Four legs carry a chemical cabinet between a base frame and a top frame; this note covers one leg. It stands upright between two level steel rails, each 40 mm wide. The lower rail's top face is 40 mm above the ground and the upper rail's underside is at 645 mm. Both rails run past the leg and cover its ends.

Allow 1000 N downward. That covers a front leg's share of a 200 kg cabinet with a 60 litre spill in it, and what a driver adds by pulling on the hose. His 300 N also pushes sideways. He pulls off-centre, so up to 110 N of it reaches one leg, at its top. The cabinet should not sway noticeably.

Acid can drip onto the stand, and the ground gets hosed down. The whole frame is welded and then coated hot. Build rate: 240 legs a year.

The leg fills the 605 mm between the rails, so it is a plain length of tube, sawn square at both ends for welding.

I use 40 x 40 x 3 mm S235. It is as wide as the rails, which leaves no ledge for acid to stand on. As a check, I take the leg as fixed only at its foot. The side load gives 110 x 605 = 66,600 N mm, and a section modulus of about 4,560 mm³ makes that 15 MPa. The 1000 N on 416 mm² adds 2.4 MPa. The top would move about 0.4 mm, and less in the welded frame.

The rails close both ends, so air trapped inside would expand during welding and hot coating and blow through the weld or the coat. One 3 mm hole, halfway up and through one wall only, lets it out. Powder coating follows once the stand is welded. Left open, the hole would then let in acid and hose water, which could not drain from below it and would rust the bare inside. So a push-in polyethylene plug for a 3 mm hole closes it before the stand goes into use. Polyethylene withstands the acid but would melt in the coating oven, so the plug goes in once the coat has cooled.

The part in FreeCAD (millimetres):

```python
"""Stand post: the leg, drawn lying along x with its middle at the origin."""

import FreeCAD as App
import Part
from FreeCAD import Vector

STAND_H = 685
TUBE, TUBE_WALL, TUBE_R = 40, 3, 7
TUBE_VENT = 3  # lets hot air out of each closed hollow while it is welded and coated; plugged once the coat has cooled


def slab(w, h, start, end, r):
    """Rectangular pads or pockets with corner radius r."""
    box = Part.makeBox(end - start, w, h, Vector(start, -w / 2, -h / 2))
    middle = (start + end) / 2
    corners = [e for e in box.Edges if abs(e.CenterOfMass.x - middle) < 1e-6]
    return box.makeFillet(r, corners)


length = STAND_H - 2 * TUBE

rail = slab(TUBE, TUBE, -length / 2, length / 2, TUBE_R)
rail = rail.cut(slab(TUBE - 2 * TUBE_WALL, TUBE - 2 * TUBE_WALL, -length / 2, length / 2, TUBE_R - TUBE_WALL))
rail = rail.cut(Part.makeCylinder(TUBE_VENT / 2, TUBE / 2, Vector(0, 0, -TUBE / 2)))

result = rail
Part.show(result)
```
